- Seat between a plastic cable-conduit clamp and the cast arm of a robot.
- Datum: midway between the two clamp screws.
- Arm side: two round bosses, about 19.5 mm across and 74 mm apart, each with an M5 thread. Between them the casting lies deeper.
- Clamp side: the clamp stands on two ribs, 77 mm long and 21 mm apart between centres, and on a screw boss at each end. Its M5 screws pass through into the arm.
- Load: the conduit can press toward the arm with 100 N, midway between the screws.
- Moves with the arm, indoors.
- 2,000 a year, two for each robot.

The clamp's ribs are 21 mm apart, so they would barely touch the 19.5 mm bosses and hang free between them. A plate that bridges the bosses gives them a continuous seat.

I cut it by laser from 2 mm DC01 and zinc-plate it. A plain outline with two holes needs no press tool at 2,000 a year. The free span is 74 − 19.5 = 54.5 mm. With 100 N in the middle, a 44 mm wide plate sees 100 × 54.5 / 4 over 29 mm³, or 47 MPa, so 2 mm is enough.

The plate is 90 mm long, so the ribs stand on it over their full length. The corners have a 4 mm radius. Two 5.5 mm holes, 74 mm apart, let the clamp's own screws hold it, so it needs no fixing of its own.

CAD program (FreeCAD, mm):

```python
"""Clamp plate."""

import FreeCAD as App
import Part
from FreeCAD import Vector

CLEAR = {3: 3.4, 4: 4.5, 5: 5.5, 6: 6.6, 8: 9, 10: 11, 12: 14, 16: 18}
CLAMP_PLATE_T = 2
CLAMP_SCREW = 37


def holes(shape, start, end, d, places):
    """Cuts a round hole along Z at each place."""
    tools = [Part.makeCylinder(d / 2, end - start, Vector(u, v, start)) for u, v in places]
    return shape.cut(tools)


plate = Part.makeBox(90, 44, CLAMP_PLATE_T, Vector(-45, -22, 0))
corners = [e for e in plate.Edges if abs(e.CenterOfMass.z - CLAMP_PLATE_T / 2) < 1e-6]
plate = plate.makeFillet(4, corners)
plate = holes(plate, 0, CLAMP_PLATE_T, CLEAR[5], [(-CLAMP_SCREW, 0), (CLAMP_SCREW, 0)])

result = plate
Part.show(result)
```
